The hand lever of our sheet shear can't sit directly on its crank, because it sweeps across the link that the crank drives. Please design the piece that carries the lever further out. One per machine, 300 a year.

Datum is the crank's outer face. The crank is 25 mm thick, with a 24 mm hole 125 mm from the shaft. Its inner face swings past the machine's housing with a gap of only 2.5 mm. The lever is a 15 mm plate, also with a 24 mm hole, and stands parallel to the crank on the same axis. As it swings it passes over the end of the link's upper pin, which stands 28.3 mm out. The link itself comes close too: within 30 mm of the piece's axis there is free room all round.

The operator may haul on the grip with 400 N, 545 mm from this axis, which twists the piece with 218 N m. The joint must have no play, ever. Unheated, dusty workshops.

This is a spacer that transmits torque, so it is a turned piece of S355 bar, welded to crank and lever. A weld has no play to wear out.

The body is 40 mm in diameter and 35 mm long. That puts the lever 6.7 mm clear of the upper pin's end, and a radius of 20 mm stays well inside the free 30.

A spigot of 23.6 mm stands out at each end, 25 mm long for the crank and 15 mm for the lever, so each reaches right through its plate. The body's shoulders set both plates parallel, and each plate can be welded on both faces: round the body, and round the spigot's end, which has a 2 mm chamfer for the weld. On the crank's inner face this weld is ground flush, so that it can't scrape the housing 2.5 mm away.

The spigots are the thinnest section. Even if one took the whole twist, the shear stress would be 16 x 218,000 / (π x 23.6³) = 84 N/mm2, which S355 carries easily.

CAD program (OpenSCAD, mm):

```openscad
// Lever boss. Carries the lever outside the link. z runs outward from the crank's face; each spigot is welded on both sides.

$fn = 96;

EDGE = 1;
SPIGOT_PLAY = 0.4;
CRANK_T = 25;
LEVER_T = 15;
LEVER_BOSS_D = 40;
LEVER_BOSS_L = 35;
LEVER_SPIGOT_D = 24;

// Cylinder standing on z = 0, chamfered at both ends
module chamfered_cylinder(r, h, c) {
    rotate_extrude()
        polygon([[0, 0], [r - c, 0], [r, c], [r, h - c], [r - c, h], [0, h]]);
}

union() {
    translate([0, 0, -CRANK_T])
        chamfered_cylinder((LEVER_SPIGOT_D - SPIGOT_PLAY) / 2, CRANK_T + LEVER_BOSS_L + LEVER_T, 2 * EDGE);
    cylinder(d = LEVER_BOSS_D, h = LEVER_BOSS_L);
}
```
